A nitrogen cylinder stands upright in a weatherproof cabinet and must not tip out when someone opens the door or pulls on the regulator. It is 230 mm across, weighs 60 kg and touches the cabinet's flat sheet back. What I need is the piece that holds it there, 910 mm above the cylinder's foot.

The back has two 9 mm holes at that height, 143 mm to each side of the cylinder's axis, for M8 x 16 screws with nuts behind. Allow for 100 N pulling the cylinder forward at this height. The crew changes cylinders with a spanner. We build 60 cabinets a year.

A strap round the front of the cylinder, screwed to the back at both sides, comes off with two screws. It is flat steel bar, 40 x 2.5 mm, bent four times into a square-cornered loop with an ear at each end. A round loop would need a 230 mm former; this one needs only plain right-angle bends with 5 mm inside radius.

Inside, the loop is 230 mm wide and 230 mm deep, so it touches the cylinder at the front and both sides while the ears lie flat on the back. The ears are long enough for 9 mm holes at 143 mm from the middle.

The flat front is the weak place. 100 N at the middle of 230 mm, with sides of the same length that bend along with it, gives about 100 x 230 / 6 on that section, or 92 MPa, which low-carbon steel bears.

The part in build123d (millimetres):

```python
"""Cylinder strap."""

from build123d import *

RIGHT = (1, 0, 0)
BACK = (0, 1, 0)
UP = (0, 0, 1)
BOTH = (-1, 1)
CLEAR = {3: 3.2, 4: 4.5, 5: 5.5, 6: 6.6, 8: 9, 10: 11, 12: 13.5, 16: 18, 20: 22, 24: 26, 30: 33, 36: 39, 42: 45}  # clearance holes
SKIN = 2.5
CYLINDER_D = 230
CYLINDER_X = -1810
STRAP_W = 40
STRAP_EAR = 42
ADD = Mode.ADD
CUT = Mode.SUBTRACT


def folded(path, t, r):
    """The section of a sheet t thick whose middle follows path, with inside radius r at each bend."""
    corners = [Vector(*p) for p in path]
    ways = [(b - a).normalized() for a, b in zip(corners, corners[1:])]
    normals = [Vector(-w.Y, w.X) for w in ways]
    mitres = [(a + b) * (t / 2 / (1 + a.dot(b))) for a, b in zip(normals[:1] + normals, normals + normals[-1:])]
    rim = [c + m for c, m in zip(corners, mitres)] + [c - m for c, m in zip(corners, mitres)][::-1]
    with BuildSketch() as s:
        Polygon(*[(p.X, p.Y) for p in rim], align=None)
        for corner, mitre, a, b in zip(corners[1:], mitres[1:], ways, ways[1:]):
            inward = mitre if a.cross(b).Z > 0 else -mitre
            fillet(s.vertices().sort_by_distance(corner + inward)[0], r)
            fillet(s.vertices().sort_by_distance(corner - inward)[0], r + t)
    return s.sketch


def prism(sketch, axis, a, b, mode=ADD):
    """Extrudes a sketch from a to b along an axis. Its u and v are y and z for "x", x and z for "y", x and y for "z"."""
    plane, way = {"x": (Plane.YZ.offset(a), RIGHT), "y": (Plane.XZ.offset(-a), BACK), "z": (Plane.XY.offset(a), UP)}[axis]
    extrude(plane.location * sketch, amount=b - a, dir=way, mode=mode)


def rounds(d, axis, a, b, places=((0, 0),), mode=ADD):
    with BuildSketch() as s:
        with Locations(*places):
            Circle(d / 2)
    prism(s.sketch, axis, a, b, mode)


def holes(d, axis, a, b, places=((0, 0),)):
    rounds(d, axis, a, b, places, CUT)


STRAP_XS = [CYLINDER_X + side * (CYLINDER_D / 2 + 28) for side in BOTH]

x, y, t = CYLINDER_D / 2 + SKIN / 2, -CYLINDER_D - SKIN / 2, -SKIN / 2
with BuildPart() as p:
    prism(folded([(-x - STRAP_EAR, t), (-x, t), (-x, y), (x, y), (x, t), (x + STRAP_EAR, t)], SKIN, 2 * SKIN), "z", -STRAP_W / 2, STRAP_W / 2)
    holes(CLEAR[8], "y", -SKIN, 0, [(u - CYLINDER_X, 0) for u in STRAP_XS])

result = p.part
```
